A toy quadcopter stands on four of these, one under each arm, so the yearly need is 800,000. Measure outward from the body's axis along the arm, and upward from the floor.

The arm offers a flat pad at height 55 mm, 5.5 mm wide, that ends 44.7 mm out. In it are a round socket of 3.15 mm, 42 mm out and over 5 mm deep, and a 1.3 mm pilot hole for a 1.7 × 6 mm tapping screw, 36 mm out. The screw is driven from below.

The craft should touch the floor 77.6 mm out. A hard landing puts 12 N straight up there. The floor may be polished wood, so no sharp edges. Owners replace this piece themselves with a small screwdriver.

The foot lies 33 mm outside the pad, so this is a bent bracket, deepest at the top where the moment is largest. It is injection moulded in PP, which takes knocks without cracking.

The leg is 4.4 mm thick. About a third of the way down it is 7 mm deep, and 12 N × 22 mm gives about 8 MPa there. On landing it levers on the pad's outer edge and pulls the screw with 12 × 32.9 / 8.7 = 45 N. The screw has 4.6 mm of thread in the arm, because only 1.4 mm of leg lies under its head.

A 3 mm peg, 4.5 mm long, stops the leg from turning, so one screw is enough. The foot is a rounded disc 11 mm across. The mould parts in the leg's middle plane, and a slide from below forms the screw's well.

CAD program (FreeCAD, mm):

```python
"""Leg."""

import math

import FreeCAD as App
import Part
from FreeCAD import Vector

DRAFT = 1
SMALL_CLEAR = 1.9
SMALL_WELL = 3.6
FOOT_AT, FOOT_D, LEG_T, LEG_TOP = 77.6, 11, 4.4, 55
LEG_OUTER = [(45, LEG_TOP), (54, 46.5), (62.5, 35), (70.3, 21.5), (76, 10), (79.8, 1.6)]
LEG_INNER = [(74.5, 1.6), (68, 14), (60.5, 26.5), (52.5, 36.6), (43.5, 43.6), (33, 47.6)]
LEG_SCREW, LEG_FLOOR, LEG_BOSS_D, LEG_PEG, LEG_PEG_D, LEG_PEG_L = 36, 1.4, 5.6, 42, 3, 4.5


def turned(*points):
    """A body of revolution about z through (r, z) points."""
    outline = [Vector(r, 0, z) for r, z in points]
    face = Part.Face(Part.makePolygon(outline + outline[:1]))
    return face.revolve(Vector(0, 0, 0), Vector(0, 0, 1), 360)


def drum(d, z0, z1, edge, lean=DRAFT):
    """A round boss, d across at z0, that narrows toward z1 and has its edge rounded there."""
    r1 = d / 2 - abs(z1 - z0) * math.tan(math.radians(lean))
    boss = Part.makeCone(d / 2, r1, z1 - z0, Vector(0, 0, z0))
    rim = [e for e in boss.Edges if abs(e.CenterOfMass.z - z1) < 1e-4]
    return boss.makeFillet(edge, rim)


def leg_well(mouth):
    """The way in for a leg's screw, from below."""
    seat = LEG_TOP - LEG_FLOOR
    wide = SMALL_WELL / 2 + (seat - mouth) * math.tan(math.radians(DRAFT))
    well = turned((0, mouth), (wide, mouth), (SMALL_WELL / 2, seat), (SMALL_CLEAR / 2, seat), (SMALL_CLEAR / 2, LEG_TOP), (0, LEG_TOP))
    return well.translated(Vector(LEG_SCREW, 0, 0))


def spline(points):
    """A smooth edge through (x, z) points."""
    curve = Part.BSplineCurve()
    curve.interpolate([Vector(x, 0, z) for x, z in points])
    return curve.toShape()


def slab(face, thickness):
    """A face in the XZ plane, thickened evenly to both sides."""
    return face.translated(Vector(0, -thickness / 2, 0)).extrude(Vector(0, thickness, 0))


outer_top, outer_end = [Vector(x, 0, z) for x, z in (LEG_OUTER[0], LEG_OUTER[-1])]
inner_start, inner_end = [Vector(x, 0, z) for x, z in (LEG_INNER[0], LEG_INNER[-1])]
corner = Vector(inner_end.x, 0, LEG_TOP)
side = Part.Face(Part.Wire([
    spline(LEG_OUTER),
    Part.LineSegment(outer_end, inner_start).toShape(),
    spline(LEG_INNER),
    Part.LineSegment(inner_end, corner).toShape(),
    Part.LineSegment(corner, outer_top).toShape(),
]))

leg = slab(side, LEG_T)
leg = leg.makeFillet(1.4, [e for e in leg.Edges if isinstance(e.Curve, Part.BSplineCurve)])

foot = turned((0, 0), (1, 0), (FOOT_D / 2 - 0.3, 0.15), (FOOT_D / 2, 0.5), (FOOT_D / 2 - 0.3, 1.3), (1, 3.4), (0, 3.4))
leg = leg.fuse(foot.translated(Vector(FOOT_AT, 0, 0))).removeSplitter()

# the screw's boss and the peg that clocks the leg
boss = slab(side, 2 * LEG_BOSS_D).common(Part.makeCylinder(LEG_BOSS_D / 2, LEG_TOP, Vector(LEG_SCREW, 0, 0)))
peg = drum(LEG_PEG_D, LEG_TOP, LEG_TOP + LEG_PEG_L, 0.5, DRAFT / 2).translated(Vector(LEG_PEG, 0, 0))
leg = leg.fuse(boss).fuse(peg).removeSplitter()

leg = leg.cut(leg_well(LEG_INNER[-2][1]))

result = leg
Part.show(result)
```
